In a load-carrying exoskeleton, the weight of a 50 kg pack stands on two rollers, one at each end of a sliding carriage. Each turns on a fixed 6 mm pin, whose centre runs 6 mm above a track cut in a 6 mm aluminium plate. The carriage's end stands 1.2 mm from the plate's inner face, and a thin cover closes the outer face, so 7.2 mm is free along the pin. Standing puts 245 N on a roller. A ramp, inclined at 42° where it starts, raises that to 350 N, and a hard step doubles it. At the end of a bow each roller also stops the tilt with 590 N. Sand gets in, grease isn't allowed, and the yearly need is 400.

The pin's height above the track sets a 12 mm rolling diameter. Inside it goes a dry bush of 6 × 8 × 6 mm, which leaves the roller a 2 mm wall and bears 350 / (6 × 6) = 10 MPa on the ramp.

Stainless 303 turns easily and resists rust in wet sand. The roller is 6.6 mm long, 0.6 mm less than the room between carriage and cover. A flange 16 mm across and 1 mm thick runs in the 1.2 mm gap inside the plate. On the track this leaves 0.2 mm of side play, and keeps the roller at least 0.4 mm off the cover. The flange overlaps the track's edge by 2 mm and keeps the carriage from rubbing on the plate. The 8 mm bore is chamfered at its outer end to lead the bush in.

CAD program (FreeCAD, mm):

```python
"""Track roller."""

import FreeCAD as App
import Part
from FreeCAD import Vector

FLANGE = 1
SEAT_LEAD = 0.3
ROLLER_D = 12
ROLLER_W = 6.6
ROLLER_FLANGE = 16
TILT_BUSH_D = 8


def track_roller_profile():
    """It is shut in between the carriage and the track's cover, and its flange keeps the carriage off the plate."""
    r, inner, top = ROLLER_D / 2, TILT_BUSH_D / 2, ROLLER_W
    return [(inner + SEAT_LEAD, top), (r - 0.3, top), (r, top - 0.3), (r, FLANGE), (ROLLER_FLANGE / 2, FLANGE), (ROLLER_FLANGE / 2, 0), (inner, 0), (inner, top - SEAT_LEAD)]


profile = track_roller_profile()

points = [Vector(x, 0, z) for x, z in profile]
face = Part.Face(Part.makePolygon(points + points[:1]))

result = face.revolve(Vector(0, 0, 0), Vector(0, 0, 1), 360)
Part.show(result)
```
